Inside a robot's shoulder drive this shaft joins motor, brake and reducer, and carries the motor's encoder ring. Distances run along the axis from the end face of the reducer's input hub, in mm.

- Input hub: 70 diameter, standing 7 out of the reducer's housing, six M6 threads on a 54 circle.
- Magnet rotor: 98 bore, from 1 to 45, bonded on.
- Ball bearing 6005 (25 bore, 12 wide), from 60.5 to 72.5; it floats in its housing.
- Brake: 20 bore, from 73 to 99, key 6 × 14, 16 N m.
- Magnetic encoder ring: 15 bore, 34 outside, from 101.5 to 106.5.
- A 6 mm rod passes right through the shaft and turns separately. It runs in a bush of 8 outside and 6 long near the encoder end, and carries a second encoder magnet there. The shaft must not disturb either field.
- Torque 14 N m, 25 N m at peak; about 1,330 rpm.
- 12 a year.

Two magnetic encoders read at the tip, which rules out ordinary steel. Stainless 303 is practically non-magnetic and turns well, so the shaft is turned from bar in one piece, then drilled and keywayed on the mill.

A recess 70 mm across and 4 mm deep fits over the reducer's hub and centres the shaft. Six screws pass through the drum. At 25 N m each takes only 25/(6 × 0.027) = 154 N. A 102 mm collar sets the rotor's position on the 98 mm drum.

I leave the drum solid. It weighs about 2.6 kg, with an inertia near 0.003 kg m². Reaching full speed in half a second costs about 0.9 N m of the motor's 14, so hollowing isn't worth the work.

Behind the drum the diameters fall in the order of assembly: 25 for the bearing, 20 for the brake, 15 for the encoder ring. At the key, 16 N m means 1.6 kN. The 7 mm bore clears the rod, and its end is reamed to 8 mm for the bush.

CAD program (FreeCAD, mm):

```python
"""Shoulder rotor shaft. The end face of the reducer's input hub lies at z = -37, and the encoder end points to -z."""

import math
import FreeCAD as App
import Part
from FreeCAD import Vector


def polar(radius, angle):
    return radius * math.cos(math.radians(angle)), radius * math.sin(math.radians(angle))


def ring(diameter, count, start=0):
    return [polar(diameter / 2, start + k * 360 / count) for k in range(count)]


CLEAR = {3: 3.4, 4: 4.5, 5: 5.5, 6: 6.6, 8: 9, 10: 11, 12: 13.5}
LEAD_IN = 0.5
ROD_BORE = 7
ROD_BUSH = (8, 6)
ROD_BUSH_DEEP = 10
MAGNET_RING, RING_PROUD = (15, 34, 5), 1  # bore, diameter, height; it stands proud of the shaft, 0.6 from its reading chip
BEARING_6005 = (25, 47, 12, 32)
BEARING_FLOAT = 0.5  # the reducer's input locates the rotor shaft, so the shield's bearing slides this far each way, between lip and brake

# The shoulder's joint drive
depth = 30
hub, in_pcd, in_screw = 70, 54, 6
stack, rotor_bore = 40, 98
clearance, shield_t = 10, 18
brake_l, brake_bore, key = 26, 20, (6, 14, 3.5)
lower_posts = 35

# Its axis is z, the reducer's flange sits on z = 0 and the output faces +z; the levels named here lie that far behind the flange.
hub_end = depth + 7
stack_at = hub_end + 3
drum_end = stack_at + stack + 2
shield_at = drum_end + clearance
brake_at = shield_at + shield_t
bearing_end = brake_at - BEARING_FLOAT
board_at = brake_at + lower_posts
shaft_end = board_at - 2.5
input_holes = ring(in_pcd, 6)


def drill(shape, points, z, d, depth):
    """Drills upwards from a face that looks down."""
    return shape.cut([Part.makeCylinder(d / 2, depth, Vector(x, y, z)) for x, y in points])


def turn(*outline):
    """Revolves an outline of (diameter, z) about z. A third figure chamfers that corner."""
    corners, points = [Vector(d / 2, 0, z) for d, z, *_ in outline], []
    for k, (corner, given) in enumerate(zip(corners, outline)):
        if len(given) > 2:
            for step in (-1, 1):
                way = corners[(k + step) % len(corners)] - corner
                points.append(corner + way * (given[2] / way.Length))
        else:
            points.append(corner)
    section = Part.Face(Part.makePolygon(points + points[:1]))
    return section.revolve(Vector(0, 0, 0), Vector(0, 0, 1), 360)


def make_key(width, length):
    r, x = width / 2, (length - width) / 2
    slot = Part.Wire([
        Part.LineSegment(Vector(-x, -r, 0), Vector(x, -r, 0)).toShape(),
        Part.Arc(Vector(x, -r, 0), Vector(x + r, 0, 0), Vector(x, r, 0)).toShape(),
        Part.LineSegment(Vector(x, r, 0), Vector(-x, r, 0)).toShape(),
        Part.Arc(Vector(-x, r, 0), Vector(-x - r, 0, 0), Vector(-x, -r, 0)).toShape(),
    ])
    return Part.Face(slot).extrude(Vector(0, 0, width))


def key_place():
    """On the floor of the keyway, in the middle of the brake."""
    return App.Placement(Vector(brake_bore / 2 - key[2], 0, -brake_at - brake_l / 2), App.Rotation(Vector(0, 1, 0), 90))


def make_rotor_shaft():
    """Of non-magnetic steel, so that it leaves the fields of both encoder magnets alone."""
    journal, _, width, shoulder = BEARING_6005
    drum, collar, seat_d, tip = rotor_bore - 0.03, stack_at - 2, brake_bore - 0.02, MAGNET_RING[0] - 0.03
    ring_at = MAGNET_RING[2] - RING_PROUD - shaft_end
    shaft = turn(
        (ROD_BORE, -hub_end), (hub, -hub_end), (hub, 4 - hub_end, LEAD_IN),
        (rotor_bore + 4, 4 - hub_end, 0.5), (rotor_bore + 4, -collar), (drum, -collar),
        (drum, -drum_end, 0.5), (shoulder - 2, -drum_end), (shoulder - 2, width - bearing_end),
        (journal + 0.01, width - bearing_end), (journal + 0.01, -brake_at, 0.5),
        (seat_d, -brake_at), (seat_d, ring_at, 0.5), (tip, ring_at), (tip, -shaft_end, 0.5),
        (ROD_BORE, -shaft_end))
    shaft = drill(shaft, [(0, 0)], -shaft_end, ROD_BUSH[0] - 0.2, ROD_BUSH_DEEP + 1)  # drilled past the reamer's end
    shaft = drill(shaft, [(0, 0)], -shaft_end, ROD_BUSH[0], ROD_BUSH_DEEP)
    shaft = drill(shaft, input_holes, -drum_end, CLEAR[in_screw], drum_end - hub_end)
    return shaft.cut(make_key(*key[:2]).transformed(key_place().toMatrix()))


result = make_rotor_shaft()
Part.show(result)
```
